- Job: hold two lithium cells down on a sheet-metal tray in the base of an industrial robot, so that one can be changed at a time.
- The cells are 14.5 mm in diameter and 50 long and lie side by side, 29 mm across the pair.
- Datum: the tray's top, midway between the cells. Two tapped M3 holes lie 17.6 mm to either side, across the cells. On each stands a spacer sleeve, 6 mm outside and 18 high.
- The tray is 3 mm thick, and M3 × 25 screws are on hand.
- A self-adhesive foam pad, 14 × 28 × 5 mm, goes between this part and the cells; expect it to push back with up to 40 N.
- Still, dry air. The cells' leads leave at their ends and must stay free.
- 600 a year.

The spacers set the height, so the strap can be a flat bar: 3.04 mm mild steel, laser cut, tumbled and zinc-plated. It sits 18 mm above the tray, 3.5 mm over the cells. The 5 mm pad is squeezed by 30%, enough to grip both cells even if one is slightly smaller.

At 14 mm wide it matches the pad and leaves most of the cells' 50 mm length, and both ends, open. The length of 45 mm leaves 4.9 mm from each hole's centre to the end. Holes are 3.4 mm, corners 3 mm.

Strength and stiffness are ample: 40 N in the middle of a 35.2 mm span gives 352 / (14 × 3.04² / 6) = 16 MPa, and a sag of 0.005 mm. The screws limit the thickness instead. Of their 25 mm, 18 go to the spacer and 3 to the tray's thread, which leaves 4 for the strap.

CAD program (OpenSCAD, mm):

```openscad
// Cell strap. The origin is the middle of its underside, 18 mm above the datum on the tray; x runs along the cells, y across them, z up.

$fn = 96;

CLEARANCE = 3.4;  // ISO 273, medium, M3
HEAVY_SHEET = 3.04;
BLOCK_CORNER = 3;
STRAP_SIZE = [14, 45];
STRAP_SCREWS = 35.2;

module rounded_rectangle(size, corner) {
    offset(r = corner)
        square([size[0] - 2 * corner, size[1] - 2 * corner], center = true);
}

// Clearance holes in the blank.
module pierce() {
    for (side = [-1, 1])
        translate([0, side * STRAP_SCREWS / 2])
            circle(d = CLEARANCE);
}

module cell_strap_blank() {
    difference() {
        rounded_rectangle(STRAP_SIZE, BLOCK_CORNER);
        pierce();
    }
}

linear_extrude(height = HEAVY_SHEET)
    cell_strap_blank();
```
